The pedal linkage of a driving robot has five hinges on each of three pedals, and all use this pin.

- Each hinge is a fork 24 mm wide outside, with 8 mm reamed holes and a 12.3 mm gap. A bush or ball, 12 mm wide with an 8 mm bore, turns in the gap.
- The joints swing through up to 60 degrees, thousands of times a day.
- The most heavily loaded hinge carries 3.6 kN when the brake's drive is at its limit.
- Fitters change linkage settings inside the car, so the pin must come out from one side with simple tools, and must not work loose.
- 300 are needed a year.

The pin has a head on one side and a spring clip on the other, so it pulls out once the clip is off. The head is 12 mm across and 2.5 mm thick. The groove for a standard 6 mm clip starts 24.2 mm below it, just outside the fork, which leaves 0.3 mm of end play with the clip's own play in the groove. Another 2.5 mm of pin backs the groove.

The shank is 7.98 mm, so it slides into the 8 mm holes by hand. At 3.6 kN, double shear is 36 MPa. Bending matters more: about 11 N m between the ears gives some 220 MPa.

C45 carries that, and can be induction-hardened where the bush runs. It is then ground, since a rough or soft surface would wear the bush. A round undercut below the head gives the grinding wheel room without a sharp corner.

The model, in build123d:

```python
"""Pin. The head bears on z = 0."""

from build123d import *

LEAD_IN = 0.5
PIN_D, PIN_HEAD_D, PIN_HEAD_T, PIN_GROOVE_D, PIN_END, CLIP_T = 8, 12, 2.5, 6, 2.5, 0.7
FORK_W = 24
PIN_GROUND_D, PIN_GROOVE_Z, PIN_GROOVE_W = PIN_D - 0.02, -FORK_W - 0.2, CLIP_T + 0.1
PIN_RELIEF_R = 0.5  # round undercut below the head


def turned(*outline, mode=Mode.ADD):
    """Revolves points (diameter, z) about z."""
    with BuildSketch(Plane.XZ, mode=Mode.PRIVATE) as section:
        Polygon(*[(d / 2, z) for d, z in outline], align=None)
    revolve(section.sketch, Axis.Z, mode=mode)


d, groove = PIN_GROUND_D, PIN_GROOVE_Z
end = groove - PIN_GROOVE_W - PIN_END
with BuildPart() as pin:
    turned((0, PIN_HEAD_T), (PIN_HEAD_D - 1, PIN_HEAD_T), (PIN_HEAD_D, PIN_HEAD_T - LEAD_IN), (PIN_HEAD_D, 0), (d, 0), (d, groove), (PIN_GROOVE_D, groove), (PIN_GROOVE_D, end + PIN_END),
           (d, end + PIN_END), (d, end + LEAD_IN), (d - 1, end), (0, end))
    with Locations((0, 0, -PIN_RELIEF_R)):
        Torus(d / 2, PIN_RELIEF_R, mode=Mode.SUBTRACT)

result = pin.part
```
